The coil of a 100 VA transformer sits on an E-shaped laminated core. Once the coil is on, this part closes the open end, so that the flux can return and the coil stays in place.

- It butts on three leg ends in one plane, all 35 mm high. From the centre line, the middle leg spans ±14.3 mm and the outer legs run from 28.6 to 42.9 mm.
- The middle leg carries 1.39 T at 50 Hz, which divides equally to both sides.
- Each outer leg has a rounded recess at its end, 1 mm deep at the joint face and running out over 3.5 mm, for a permanent joint that stays below the side face.
- A 76 × 25.4 mm nameplate goes on the front.
- There are 26 mm of depth in front of the legs.
- 50,000 are needed a year.

Each half of this bar carries half of the middle leg's flux, so it needs half that leg's 28.6 mm: 14.3 mm. At 12 mm the flux density would climb from 1.39 to 1.66 T, with more loss and magnetising current.

The bar is 85.8 mm long, flush with the outer legs, and 35 mm high like them. That also gives the nameplate a flat face with room all round. The 85.8 × 14.3 mm outline is exactly what two facing E windows leave, so these sheets are stamped from metal that would otherwise be scrap. They are 0.5 mm M400-50A, interlocked in the die.

At each end of the joint face a rounded recess, 1 mm deep, matches the one in the leg. Together they form a groove about 7 mm wide, in which one weld a side ties all the sheets. The two 5.6 mm corner holes are part of the sheet pattern and stay empty.

CAD program (OpenSCAD, mm):

```openscad
// I stack.

$fn = 96;

CORE_W = 85.8;
LEG = CORE_W / 6;
WINDOW_L = 3 * LEG;
CORE_D = 5 * LEG;
STACK = 35;
CORE_HOLE = 5.6;
SEAM_R = 6.5;  // groove for the weld between E and I
SEAM_DEPTH = 1;

// The I, about the middle of the tongue.
module lamination() {
    difference() {
        translate([-CORE_W / 2, -CORE_D / 2])
            square([CORE_W, LEG]);
        for (side = [-1, 1]) {
            translate([side * (CORE_W - LEG) / 2, -(CORE_D - LEG) / 2])
                circle(d = CORE_HOLE);
            translate([side * (CORE_W / 2 + SEAM_R - SEAM_DEPTH), -WINDOW_L / 2])
                circle(r = SEAM_R);
        }
    }
}

linear_extrude(height = STACK, center = true)
    lamination();
```
